Three planet gears in each wheel hub turn on pins that stand out from one side of a fixed carrier. Please design the pin.

The carrier is a steel plate 6 thick with reamed 8 mm holes. The planet runs on a 608 bearing, 8 x 22 x 7, whose near face lies 4 from the carrier. The bearing's inner ring is 12.5 across its shoulder, and next to it, on the carrier's side, the planet has a lip with an 18 bore. A 6 mm E-clip, 0.7 thick, keeps the bearing on.

At peak torque, sun and ring together push the bearing sideways with 305 N. The pin stands still, in grease. A turning cover passes 8 beyond the carrier's far face. With four hubs to a robot and ten robots, that makes 120 a year.

The load hangs 7.5 from the carrier: half the bearing plus the 4 mm gap. That bends the root with 305 x 7.5 = 2,290 N mm, or about 46 MPa at 8 mm diameter. Plain C45 bar bears that easily, without hardening, since the bearing does the rolling.

A 12 mm collar, 4 long, fills the gap. It seats against the carrier on one side and the inner ring on the other, and stays clear of the planet's 18 bore.

The shank is 8.04 for a press fit and ends flush with the carrier, well short of the cover. The journal is 7.99, so the bearing slides on. Beyond it a groove 0.75 wide and 6 across takes the clip, where the pin no longer bends. Journal and groove are turned on the bar, then the shank with the pin held in a collet. Both ends are chamfered to enter.

CAD program (build123d, mm):

```python
"""Planet pin. z runs along its axis toward the carrier, whose near face lies at z = 41."""

from build123d import *

CUT = Mode.SUBTRACT
SLIP = 0.01
GEAR_Z = 28
GEAR_W = 12
PLANET_W = 8
CARRIER_Z = 41


def turned(*profile):
    """A body of revolution about z from (diameter, z) points."""
    with BuildSketch(Plane.XZ) as section:
        Polygon(*[(d / 2, z) for d, z in profile], align=None)
    revolve(section.sketch, Axis.Z)


def groove(d, z0, z1, outer):
    with BuildSketch(Plane.XY.offset(z0)) as ring:
        Circle(outer / 2 + 1)
        Circle(d / 2, mode=CUT)
    extrude(ring.sketch, z1 - z0, mode=CUT)


PLANET_Z = GEAR_Z + (GEAR_W - PLANET_W) / 2
CARRIER_T = 6
PIN_JOURNAL = [(7.4, PLANET_Z - 2), (8 - SLIP, PLANET_Z - 1.7), (8 - SLIP, PLANET_Z + 7), (12, PLANET_Z + 7)]
PIN_SHANK = [(7.4, CARRIER_Z + CARRIER_T), (8.04, CARRIER_Z + CARRIER_T - 0.6), (8.04, CARRIER_Z), (12, CARRIER_Z)]
PIN_GROOVE = (6, PLANET_Z - 0.75, PLANET_Z)

with BuildPart() as pin:
    turned((0, PIN_JOURNAL[0][1]), *PIN_JOURNAL, *PIN_SHANK[::-1], (0, PIN_SHANK[0][1]))
    groove(*PIN_GROOVE, 8)

result = pin.part
```
